We need 2,000 of these a year, two for each three-phase choke. One at the front and one at the rear squeeze the laminated top yoke, and the choke is lifted by them.

- Datum: the middle one of three level M8 bolts, 107 mm apart. Each bolt runs in a glass sleeve of 10 mm outside diameter. Washers of 16 mm bear on the clamp.
- The yoke reaches 125 mm to either side, 20 mm above the bolts and 27 mm below. Flat steel packing covers its face.
- Each clamp takes one hoist hook beyond the yoke's end, at opposite corners of the choke. The hook needs an opening 10 mm wide and 24 mm high.
- One hook must be able to carry the whole 49 kg, 480 N. The choke then hangs askew, which adds about 100 N square to the yoke's face.
- Room: 165 mm to either side and 56 mm upward. Live bars lie 43 mm below the bolts; keep 5.5 mm clear of them.
- Dry cabinet air, up to 40 °C.

Clamping and lifting can share one flat plate, because the hook pulls almost in its plane. I laser-cut it from 4 mm mild steel and paint it.

The plate is 40 mm high and centred on the bolts, so its upper edge is flush with the yoke and its lower edge stays 23 mm above the live bars. Three 10.5 mm holes pass the glass sleeves.

At one end the plate runs 22 mm past the yoke as an ear. Its upright slot, 10 x 24 mm, starts 6 mm beyond the yoke, so the hook's point has room behind it. The plate is symmetrical about the bolt line. Turned round for the rear, the same part puts its ear on the opposite corner.

480 N acts 29 mm from the last bolt. Through that bolt's hole the section modulus is about 1,050 mm³, which gives 480 × 29/1,050 = 13 MPa. The 100 N sideways is harder on a thin plate: 100 × 29/79 = 37 MPa at the same hole. Together they make 50 MPa, still far below the 235 MPa yield.

The model, in CadQuery:

```python
"""Top clamp."""

import cadquery as cq

PITCH = 107
LIMB_W = 36
YOKE_L = 2 * PITCH + LIMB_W
CLAMP_H, CLAMP_T, EAR = 40, 4, 22
EAR_SLOT_L, EAR_SLOT_W, EAR_SLOT_X = 24, 10, (YOKE_L + EAR) / 2
BOLT_HOLE = 10.5  # passes the sleeve

result = (
    cq.Workplane("XY")
    .pushPoints([(EAR / 2, 0)])
    .rect(YOKE_L + EAR, CLAMP_H)
    .pushPoints([(-PITCH, 0), (0, 0), (PITCH, 0)])
    .circle(BOLT_HOLE / 2)
    .pushPoints([(EAR_SLOT_X, 0)])  # lifting slot
    .slot2D(EAR_SLOT_L, EAR_SLOT_W, 90)
    .extrude(CLAMP_T)
)
```
